Needed: 400,000 wheels a year for an HO tender on 16.5 mm track, where the axle's centre runs 4.8 mm above the rail. NMRA S-4.2 asks for a width of at least 2.74 mm and a flange no deeper than 0.71 mm. The wheel is pressed on a plastic axle's 2.56 mm seat until its back meets a 4 mm collar. A truck side frame stands 4.85 mm outward of that back face, and a pad on the floor lies 6.1 mm above the axle's centre. Under a hand's press the flange may land on the pad and pass up to 40 N to the rail. The wheel should run true, centre itself on the track, and add weight low down.

Brass adds weight where it helps, 1.5 g a wheel, and turns cleanly. Tread and bore are cut in one chucking so that they run true to each other; the wheel is then blackened.

The tread is 9.6 mm across at its root, twice the axle's height. It tapers by 3.3° toward the front, so a wheelset that drifts sideways steers back; the program reckons a 3° cone's fall up to the front face, but the tread ends 0.15 mm short of it. The flange is 0.7 mm deep with a round crest, and a 0.3 mm fillet joins it to the tread. Depth has only 0.01 mm in hand and must be watched. At 11 mm over the flange, the wheel passes 0.6 mm below the pad.

Width is 2.8 mm, which leaves 2 mm to the side frame. The 2.5 mm bore is 0.06 mm smaller than the seat, for a press fit. A dish, 8 mm across and 0.6 mm deep, gives the front a visible rim.

The part in CadQuery (millimetres):

```python
"""Wheel."""

from math import radians, tan
import cadquery as cq

TREAD_D = 9.6
FLANGE_D = 11
FLANGE_T = 0.7
WHEEL_W = 2.8
TREAD_CONE = 3
FLANGE_ROOT, RIM_EDGE, DISH_D, DISH_DEPTH = 0.3, 0.15, 8, 0.6
BORE_D = 2.5


def wheel_tread():
    """Radius and height of the tread's root and front edge, from the wheel's back."""
    front = TREAD_D / 2 - (WHEEL_W - FLANGE_T - FLANGE_ROOT) * tan(radians(TREAD_CONE))
    return (TREAD_D / 2, FLANGE_T + FLANGE_ROOT), (front, WHEEL_W)


(root_r, root_z), (front_r, _) = wheel_tread()
crest = FLANGE_D / 2 - FLANGE_T / 2
wheel = (
    cq.Workplane("XZ")
    .moveTo(root_r, root_z)
    .lineTo(front_r, WHEEL_W - RIM_EDGE)
    .lineTo(front_r - RIM_EDGE, WHEEL_W)
    .lineTo(DISH_D / 2, WHEEL_W)
    .lineTo(DISH_D / 2, WHEEL_W - DISH_DEPTH)
    .lineTo(BORE_D / 2, WHEEL_W - DISH_DEPTH)
    .lineTo(BORE_D / 2, 0)
    .lineTo(crest, 0)
    .threePointArc((FLANGE_D / 2, FLANGE_T / 2), (crest, FLANGE_T))
    .lineTo(root_r + FLANGE_ROOT, FLANGE_T)
    .tangentArcPoint((root_r, root_z), relative=False)
    .close()
    .revolve(360, (0, 0), (0, 1))
)

result = wheel
```
